The crank that bends a robotic thumb turns between two resin cheeks, and needs a shaft that also drives its angle sensor. Along the shaft, from the crank's middle, the crank fills 3.2 mm to each side and each cheek runs from 3.45 to 5.7. The sensor lies against the outside of one cheek, up to 7.8; its rotor has a 3.5 mm hole with a flat 1.45 mm from the centre. The cheeks are bored to suit the shaft, which goes in from the sensor's side, after the crank, and must turn with it. Radial load at the crank is up to 105 N, shared by the cheeks, over a swing of 60°. Dry rooms; one a hand, 20 hands a year.

The sensor's hole sets the main diameter at 3.5 mm, with a flat at 1.45. Carrying the same flat on through the crank clocks crank and sensor together, and a bond there takes out the play.

Beyond the crank the shaft steps down to 2.5 mm for the second cheek. The round end finds that smaller bore easily, and the shoulder can't pass the cheek if the bond ever lets go. Toward the sensor only the bond holds the shaft: if it's ever found standing further out there than 0.45 mm, which is the 0.2 mm it's built with and the crank's 0.25 mm of play, it must be bonded again before the thin end leaves its cheek. With half of 105 N on it, the thin end shears at 53 / 4.9 = 11 MPa and, as its chamfer takes 0.25 mm of the cheek's 2.25, presses on 2 mm of resin with 53 / (2.5 × 2) = 11 MPa.

The thick part is 11.2 mm long and stands 0.2 mm out of the sensor; the thin part is 2.5 long and ends flush with its cheek.

It is turned from 303 stainless bar, which cuts cleanly and doesn't rust in its resin bores, then the flat is milled. Both ends have 0.25 mm chamfers.

CAD program (build123d, mm):

```python
"""Knuckle shaft, up from its sensor end at z = 0; the crank's middle is at z = 8."""

import math
from build123d import *

KEY = 3.5
KEY_FLAT = 1.45
POT_THICK = 2.1
CRANK_HALF = 3.2
CHEEK_OUT = 5.7


def outline(*corners):
    """A polygon; a third number rounds that corner."""
    with BuildSketch() as sketch:
        Polygon(*[c[:2] for c in corners], align=None)
        for c in corners:
            if len(c) > 2:
                fillet(sketch.vertices().sort_by_distance((c[0], c[1], 0))[0], c[2])
    return sketch.sketch


def rect(x0, x1, y0, y1, radius=0):
    r = (radius,) if radius else ()
    return outline((x0, y0, *r), (x1, y0, *r), (x1, y1, *r), (x0, y1, *r))


def pad(sketch, start, end, on=Plane.XY, mode=Mode.ADD):
    extrude(on.offset(start).location * sketch, amount=abs(end - start), dir=on.z_dir * math.copysign(1, end - start), mode=mode)


def pocket(sketch, start, end, on=Plane.XY):
    pad(sketch, start, end, on, Mode.SUBTRACT)


def turn(*corners, on=Plane.XY, mode=Mode.ADD):
    """Revolves an outline of (radius, height) about the plane's normal."""
    revolve(on.location * Plane.XZ.location * outline(*corners), Axis(on.origin, on.z_dir), mode=mode)


KNUCKLE_SHAFT_STEPS = [(KEY, CHEEK_OUT + POT_THICK + 0.2 + CRANK_HALF), (2.5, CHEEK_OUT - CRANK_HALF)]
SHAFT_CHAMFER = 0.25
steps = KNUCKLE_SHAFT_STEPS
flat = True

corners, z = [], 0
for diameter, length in steps:
    corners += [(diameter / 2, z), (diameter / 2, z + length)]
    z += length
first, last = corners[0][0], corners[-1][0]
with BuildPart() as part:
    turn((0, 0), (first - SHAFT_CHAMFER, 0), (first, SHAFT_CHAMFER), *corners[1:-1], (last, z - SHAFT_CHAMFER), (last - SHAFT_CHAMFER, z), (0, z))
    if flat:
        pocket(rect(KEY_FLAT, KEY, -KEY, KEY), 0, z)

result = part.part
```
